- Datum: axis and mid-length; angles from the horizontal.
- Job: carries a ball screw's thrust into a carriage: 18 kN peak, 30 kN at standstill. Play under 0.08 mm.
- Shaft: 31 mm, two right-hand starts, 20 mm lead, 3.969 mm balls on a 32 mm circle; one groove at 0° at the datum.
- Carriage: 50 mm hole; face at −29 mm; six M8 screws on a 65 mm circle at 0°, ±45°, 180°, ±135°; floor 33 mm below.
- Four deflectors, two per end, 7 mm wide, 24.4 to 32.5 mm out, to radius 23.25 mm. Balls pass at radius 21.1 mm, 0° and 180°; an M3 screw holds a 3 mm lug 22.3° further on, at radius 20 mm.
- Each end: a 46.7 mm wiper from 32.5 mm, then a 3 mm snap ring with a 47.8 mm bead.
- M6 grease port in the rim.
- Length up to 95 mm.
- Greased; 2,000 a year.

Everything has to fit between a 31 mm shaft and a 50 mm hole. The body is turned from 31CrMoV9 and its tracks are cut on the lathe. Nitriding then hardens them with little distortion, so the helix needs only polishing.

The bore is 33 mm. The tracks run right through it, which lets the tool enter and leave freely. Where the balls come off, the last 25° of each track flares by up to 0.4 mm, so load fades instead of dropping.

Two 4.3 mm return bores at 21.1 mm radius leave 1.75 mm of steel outside and 0.9 mm to the track's root. That inner wall is the thin spot to watch in the load test.

The deflector pockets open towards the ends, where a mill reaches them, and have 3 mm corners. Mouths of 47 mm take wiper and ring. The flange is 80 mm across and 13 mm thick, with a flat at 31 mm that clears the floor by 2 mm.

The model, in FreeCAD:

```python
"""Nut body."""

import FreeCAD as App
import Part
from FreeCAD import Vector
from math import acos, atan, cos, degrees, hypot, pi, radians, sin, sqrt, tan

LEAD, STARTS, PITCH_R, BALL_D = 20, 2, 16, 3.969
ARCH_R, CONTACT, TRACK_PLAY = 2.1, 45, 0.01  # Gothic arch, play at each contact
ARCH_OFFSET = (ARCH_R - BALL_D / 2 - TRACK_PLAY) * sin(radians(CONTACT))
LEAD_ANGLE = degrees(atan(LEAD / (2 * pi * PITCH_R)))
CHAMFER = 0.5
NUT_D, NUT_L, FLANGE_D, FLANGE_T = 50, 84, 80, 13
FLAT = 31  # from the axis to the flat on the underside
BOLT_D, BOLT_MOUTH, BOLT_CIRCLE, BOLT_ANGLES = 9, 10, 65, (-45, 0, 45, 135, 180, 225)
NECK_D, NECK_W, NECK_R = 49, 2.5, 1  # round relief at the root of the flange
BORE_D, MOUTH_D, MOUTH_DEPTH = 33, 47, 9.5
GROOVE_D, GROOVE_W, MOUTH_CHAMFER = 47.8, 2, 0.2  # for the retaining ring
END_Z = NUT_L / 2
FLANGE_Z = FLANGE_T - END_Z
MOUTH_Z = END_Z - MOUTH_DEPTH
PORT_D, PORT_ANGLE, PORT_THREAD, PORT_CORE, PORT_DEPTH, DUCT_D = 6, 22.5, 11.5, 5, 13, 2.5
DRILL_POINT = 118
TURNS, RETURN_D, RETURN_R, BEND_R = 3, 4.3, 21.1, 5
FLARE_D, FLARE_R, FLARE_OUT = 30, 2.2, 0.25  # each track end is flared, so that the balls take load gradually
LIFT_ANGLE = degrees(acos(PITCH_R / RETURN_R))
LIFT_Z = LEAD * (TURNS / 2 - LIFT_ANGLE / 360)
BEND_Y = sqrt(RETURN_R**2 - PITCH_R**2) - BEND_R
RUN_OUT = BEND_Y / cos(radians(LEAD_ANGLE)) - BEND_R * tan(radians(LEAD_ANGLE))
LIFT_H = BEND_R * cos(radians(LEAD_ANGLE)) - RUN_OUT * sin(radians(LEAD_ANGLE))
FLOOR_Z = LIFT_Z - LIFT_H
POCKET_R, POCKET_WALL, POCKET_BACK, POCKET_START = 23.35, 18.25, 11, -2
POCKET_CORNER, FLOOR_FILLET = 3, 0.5
LUG_T = 3
LUG_ANGLE = 78
SCREW_D = 3
SCREW_R = 20
SCREW_ANGLE = 63
TAP_DEPTH, CORE_D, CORE_DEPTH = 5.7, 2.5, 6.5
DEFLECTOR_H = MOUTH_Z - FLOOR_Z
STEP_H = DEFLECTOR_H - LUG_T
RING_L = 3
X, Y, Z = Vector(1, 0, 0), Vector(0, 1, 0), Vector(0, 0, 1)
ENDS = [App.Placement(Vector(), App.Rotation(X, angle)) for angle in (0, 180)]
CIRCUITS = [App.Placement(Vector(), App.Rotation(Z, 360 * k / STARTS)) for k in range(STARTS)]
POCKETS = [end * circuit * App.Placement(Vector(0, 0, FLOOR_Z), App.Rotation(Z, -LIFT_ANGLE))
           for end in ENDS for circuit in CIRCUITS]
FLARE = App.Placement(Vector(PITCH_R + FLARE_OUT + FLARE_R - FLARE_D / 2, 0, LIFT_H),
                      App.Rotation(X, LEAD_ANGLE) * App.Rotation(Z, 180))
PORT = (App.Placement(Vector(), App.Rotation(Z, PORT_ANGLE))
        * App.Placement(Vector(FLANGE_D / 2, 0, FLANGE_T / 2 - END_Z), App.Rotation(Y, 90)))


def polar(radius, angle):
    return radius * cos(radians(angle)), radius * sin(radians(angle))


def placed(shape, placement):
    return shape.transformed(placement.toMatrix())


def on_track(z):
    """The screw motion that follows a groove to height z."""
    return App.Placement(Vector(0, 0, z), App.Rotation(Z, 360 * z / LEAD))


def along_track(section, angle):
    """A section (x outward, origin at the ball's centre) swept along the groove."""
    helix = Part.makeHelix(LEAD, LEAD * angle / 360, PITCH_R)
    start = App.Placement(Vector(PITCH_R, 0, 0), App.Rotation(X, LEAD_ANGLE - 90))
    return helix.makePipeShell([placed(section, start)], True, True)


def gothic_arch():
    """The track's section."""
    reach = sqrt(ARCH_R**2 - ARCH_OFFSET**2) - ARCH_OFFSET
    flank = ARCH_R * sqrt(0.5) - ARCH_OFFSET
    top, crown, bottom = Vector(0, reach, 0), Vector(reach, 0, 0), Vector(0, -reach, 0)
    return Part.Wire([
        Part.Arc(top, Vector(flank, flank, 0), crown).toShape(),
        Part.Arc(crown, Vector(flank, -flank, 0), bottom).toShape(),
        Part.LineSegment(bottom, top).toShape(),
    ])


def grooves(section, start, end):
    """A groove for each start, turn by turn."""
    turn = along_track(section, 360)
    heights = range(int(start - BALL_D), int(end + BALL_D), LEAD)
    return [placed(turn, circuit * on_track(z)) for circuit in CIRCUITS for z in heights]


def pocket_outline(lug=False):
    """A deflector's pocket, open to the bore, with or without the lug's step; its flat walls run along the balls' tangent."""
    if lug:
        back = [polar(NUT_D, LUG_ANGLE), (POCKET_START / tan(radians(LUG_ANGLE)), POCKET_START)]
    else:
        back = [(POCKET_BACK, NUT_D), (POCKET_BACK, POCKET_START)]
    points = [Vector(x, y, 0) for x, y in [(POCKET_WALL, POCKET_START), (POCKET_WALL, NUT_D), *back]]
    return Part.Face(Part.makePolygon(points + points[:1]))


def pocket_room(floor, outline):
    height = DEFLECTOR_H - floor
    room = outline.extrude(Vector(0, 0, height)).common(Part.makeCylinder(POCKET_R, height))
    corners = [e for e in room.Edges if abs(e.CenterOfMass.z - height / 2) < 1e-5
               and hypot(e.CenterOfMass.x, e.CenterOfMass.y) > BORE_D / 2]
    room = room.makeFillet(POCKET_CORNER, corners)
    room = room.makeFillet(FLOOR_FILLET, [e for e in room.Edges if abs(e.CenterOfMass.z) < 1e-5])
    return room.translated(Vector(0, 0, floor))


def countersunk_hole(radius, sink_radius, depth, angle):
    """A hole down from the origin, with room for the countersink's tool above."""
    down = Vector(0, 0, -1)
    hole = Part.makeCylinder(radius, depth, Vector(), down)
    sink = Part.makeCone(sink_radius, 0, sink_radius / tan(radians(angle / 2)), Vector(), down)
    return hole.multiFuse([sink, Part.makeCylinder(sink_radius, depth)])


body, flange, mouth, bore, c = NUT_D / 2, FLANGE_D / 2, MOUTH_D / 2, BORE_D / 2, CHAMFER
tracks = grooves(gothic_arch(), -MOUTH_Z, MOUTH_Z)
pocket = pocket_room(0, pocket_outline()).fuse(pocket_room(STEP_H, pocket_outline(lug=True))).removeSplitter()

# Neck relief, from the flange up to the body
neck = NECK_D / 2 + NECK_R
neck_low, neck_high = FLANGE_Z + NECK_R, FLANGE_Z + NECK_W - NECK_R
neck_end = degrees(acos((body - neck) / NECK_R))


def on_neck(z, angle):
    x, y = polar(NECK_R, angle)
    return Vector(neck + x, 0, z + y)


relief = [
    Part.Arc(on_neck(neck_low, 270), on_neck(neck_low, 225), on_neck(neck_low, 180)).toShape(),
    Part.LineSegment(on_neck(neck_low, 180), on_neck(neck_high, 180)).toShape(),
    Part.Arc(on_neck(neck_high, 180), on_neck(neck_high, (180 + neck_end) / 2), on_neck(neck_high, neck_end)).toShape(),
]

# The rest of the profile, from the body round to the flange
groove, ring_z, m = GROOVE_D / 2, END_Z - RING_L, MOUTH_CHAMFER
points = [
    (body, END_Z - c), (body - c, END_Z), (mouth + m, END_Z), (mouth, END_Z - m),
    (mouth, ring_z + GROOVE_W), (groove, ring_z + GROOVE_W), (groove, ring_z), (mouth, ring_z),
    (mouth, MOUTH_Z), (bore, MOUTH_Z), (bore, -MOUTH_Z), (mouth, -MOUTH_Z),
    (mouth, -ring_z), (groove, -ring_z), (groove, -ring_z - GROOVE_W), (mouth, -ring_z - GROOVE_W),
    (mouth, m - END_Z), (mouth + m, -END_Z), (flange - c, -END_Z), (flange, c - END_Z),
    (flange, FLANGE_Z - c), (flange - c, FLANGE_Z),
]
outline = Part.makePolygon([on_neck(neck_high, neck_end), *[Vector(x, 0, z) for x, z in points], on_neck(neck_low, 270)])
nut = Part.Face(Part.Wire(outline.Edges + relief)).revolve(Vector(), Z, 360)
nut = nut.cut(Part.makeBox(FLANGE_D, FLANGE_D, 2 * NUT_L, Vector(-flange, -FLAT - FLANGE_D, -NUT_L)))

bolt_hole = countersunk_hole(BOLT_D / 2, BOLT_MOUTH / 2, FLANGE_T, 118)
nut = nut.cut([bolt_hole.translated(Vector(*polar(BOLT_CIRCLE / 2, angle), FLANGE_Z)) for angle in BOLT_ANGLES])

port = Part.makeCylinder(PORT_D / 2, 2 * PORT_THREAD, Vector(0, 0, -PORT_THREAD))
duct = countersunk_hole(DUCT_D / 2, PORT_CORE / 2, flange - bore - PORT_DEPTH, DRILL_POINT)
nut = nut.cut(placed(port, PORT))
nut = nut.cut(placed(duct.translated(Vector(0, 0, -PORT_DEPTH)), PORT))

# Return bores, deflector pockets with their tapped holes, and the tracks with flared ends
return_bore = Part.makeCylinder(RETURN_D / 2, NUT_L, Vector(RETURN_R, 0, -END_Z))
nut = nut.cut([placed(return_bore, circuit) for circuit in CIRCUITS])
nut = nut.cut([placed(pocket, place) for place in POCKETS])

screw = Vector(*polar(SCREW_R, SCREW_ANGLE), STEP_H)
core = Part.makeCylinder(CORE_D / 2, CORE_DEPTH, screw - Vector(0, 0, CORE_DEPTH))
thread = Part.makeCylinder(SCREW_D / 2, TAP_DEPTH + 1, screw - Vector(0, 0, TAP_DEPTH))
tapped_hole = core.fuse(thread)
nut = nut.cut([placed(tapped_hole, place) for place in POCKETS])

flare = Part.makeTorus(FLARE_D / 2 - FLARE_R, FLARE_R, Vector(), Z, -180, 180, 360)
nut = nut.cut([placed(flare, place * FLARE) for place in POCKETS])
nut = nut.cut(tracks)

result = nut
Part.show(result)
```
